A quadcopter stands on two legs, and this part holds the top of one leg under the body's flat floor; 2,000 are needed a year. Take as datum the point where the leg's axis meets the floor, with x fore and aft and y outboard: the leg, a carbon tube 25 mm outside and 23 mm inside, leans 19 degrees outboard going down, ends 7 mm short of the datum, and has a 2.55 mm hole in its outboard wall 31 mm down its axis, which sets its angle of turn. M4 threads wait above the floor at x = ±21.5, y = -17 and -3.5, and above the floor's edge the body's side stands 10.8 mm outboard of the datum at its waist. Inboard, the body's keel hangs below the floor, its side 25.2 mm from the datum. Landing pushes up with 130 N at the skid, 119 mm outboard; wet grass and grit are normal, and the tube must be replaceable.

The landing makes 130 N x 119 mm = 15.5 N m at the floor. Levered over the flange's outboard edge, that pulls each of the two inboard screws with about 330 N, light work for M4. The flange is 54 x 26 mm and 5.5 mm thick.

The tube sits 32 mm deep in a 25.1 mm bore against a shoulder. To be replaceable it is clamped: a slit on the inboard side, closed by two M3 screws 17 and 30 mm down the leg. The slit runs on through the flange, so the collar can close near its top too. An M4 hole on the outboard side takes a dog-point screw that enters the tube's hole and keeps the skid pointing fore and aft.

Nylon would creep under the pinch screws, so it is A380, die-cast along the leg's axis, which forms bore and slit with plain cores. The bore is then finished to size and painted, with the M4 thread plugged, because wet carbon corrodes bare aluminium, and the oxide can seize the tube. A bore of exactly 25 mm would have no room for a coat, so it is cut 0.1 mm wider. The paint is 0.03 to 0.04 mm thick and takes at most 0.08 mm of that; the pinch screws close the rest. A lip rises outside the body's waist.

The model, in CadQuery:

```python
"""Leg socket."""

import math
import cadquery as cq

DRAFT = 0.6
M3_FREE = 3.4
M4_FREE = 4.5
FLOOR_Z = 361
HULL_WAIST = 96
TUBE_D = 25
COAT_ROOM = 0.1  # on the bore's diameter, for paint 0.03 to 0.04 thick after machining
SKID_Y = 204
FOOT_D = 32
SPLAY = 19
SOCKET_L, SOCKET_STOP, SOCKET_WAY, FLANGE_T, PINCH_R, PINCH_HALF = 39, 7, 21, 5.5, 19.3, 5.3
PINCH_SCREWS, LEG_DOG = (17, 30), 31
FLANGE_SCREWS = [(x, y) for x in (-21.5, 21.5) for y in (-17, -3.5)]
LEG_L = (FLOOR_Z - FOOT_D / 2) / math.cos(math.radians(SPLAY))
SOCKET_Y = SKID_Y - LEG_L * math.sin(math.radians(SPLAY))


def tan(degrees):
    return math.tan(math.radians(degrees))


def splayed(body):
    """Lean an upright body so that its z runs up the leg."""
    return body.rotate((0, 0, 0), (1, 0, 0), SPLAY)


def outline(width, depth, radius=0):
    """A rectangle, each corner rounded by the radius."""
    sketch = cq.Sketch().rect(width, depth)
    return sketch.vertices().fillet(radius).reset() if radius else sketch


def drafted(half, y0, y1, z0, z1, radius=0, draft=DRAFT):
    """A prism of full size at z0 that narrows toward z1."""
    by = abs(z1 - z0) * tan(draft)
    foot = outline(2 * half, y1 - y0, radius)
    end = outline(2 * (half - by), y1 - y0 - 2 * by, radius)
    return (
        cq.Workplane("XY", origin=(0, (y0 + y1) / 2, z0))
        .placeSketch(foot, end.moved(cq.Location(cq.Vector(0, 0, z1 - z0))))
        .loft(ruled=True)
    )


def peg(d, z0, z1, draft=DRAFT):
    """A round boss or core pin of diameter d at z0 that narrows toward z1."""
    high = abs(z1 - z0)
    cone = cq.Solid.makeCone(
        d / 2, d / 2 - high * tan(draft), high, cq.Vector(0, 0, z0), cq.Vector(0, 0, z1 - z0)
    )
    return cq.Workplane(obj=cone)


def waist(y):
    return [(-40, y + 7.2), (0, y), (40, y + 7.2), (40, 40), (-40, 40)]


def socket_casting():
    r = TUBE_D / 2 + 3.2

    # it rises beside the chassis' waist
    beside = (
        cq.Workplane("XY")
        .polyline(waist(HULL_WAIST - SOCKET_Y + 0.3))
        .close()
        .workplane(offset=9)
        .polyline(waist(HULL_WAIST - SOCKET_Y + 1.4))
        .close()
        .loft(ruled=True)
    )
    lip = splayed(peg(2 * r + 0.2, -7, 16, 1)).intersect(beside)

    barrel = splayed(peg(2 * r + 0.8, 9, -SOCKET_L, 1))
    pinch = splayed(
        drafted(PINCH_HALF + 0.4, -PINCH_R - 4.1, -10, 9, -PINCH_SCREWS[1] - 4.5, radius=1)
    )
    above = cq.Workplane("XY").box(100, 100, 50, centered=(True, True, False))

    top = outline(54, 26, 5)
    bottom = outline(53.8, 25.8, 5)
    flange = (
        cq.Workplane("XY", origin=(0, -9.5, 0))
        .placeSketch(top, bottom.moved(cq.Location(cq.Vector(0, FLANGE_T * tan(SPLAY), -FLANGE_T))))
        .loft(ruled=True)
    )

    # The bore with its stock, the way above the tube's stop, and the slit.
    return (
        barrel.union(pinch)
        .cut(above)
        .union(lip)
        .union(flange)
        .cut(splayed(peg(TUBE_D - 0.4, -SOCKET_L, -SOCKET_STOP, 1)))
        .cut(splayed(peg(SOCKET_WAY, -SOCKET_STOP, 4, 2)))
        .cut(splayed(drafted(1.7, -26, -8, -SOCKET_L, 10)))
    )


r = (TUBE_D + COAT_ROOM) / 2
tube_bore = (
    cq.Workplane("XZ")
    .polyline([(0, -SOCKET_L), (r, -SOCKET_L), (r, -SOCKET_STOP), (0, r * tan(31) - SOCKET_STOP)])
    .close()
    .revolve(360, (0, 0, 0), (0, 1, 0))
)
flange_holes = cq.Workplane("XY").pushPoints(FLANGE_SCREWS).circle(M4_FREE / 2).extrude(-FLANGE_T)
pinch_holes = (
    cq.Workplane("YZ")
    .pushPoints([(-PINCH_R, -s) for s in PINCH_SCREWS])
    .circle(M3_FREE / 2)
    .extrude(8, both=True)
)
dog_hole = cq.Workplane("XZ").center(0, -LEG_DOG).circle(4 / 2).extrude(-20)

result = (
    socket_casting()
    .cut(splayed(tube_bore))
    .cut(flange_holes)
    .cut(splayed(pinch_holes))
    .cut(splayed(dog_hole))
)
```
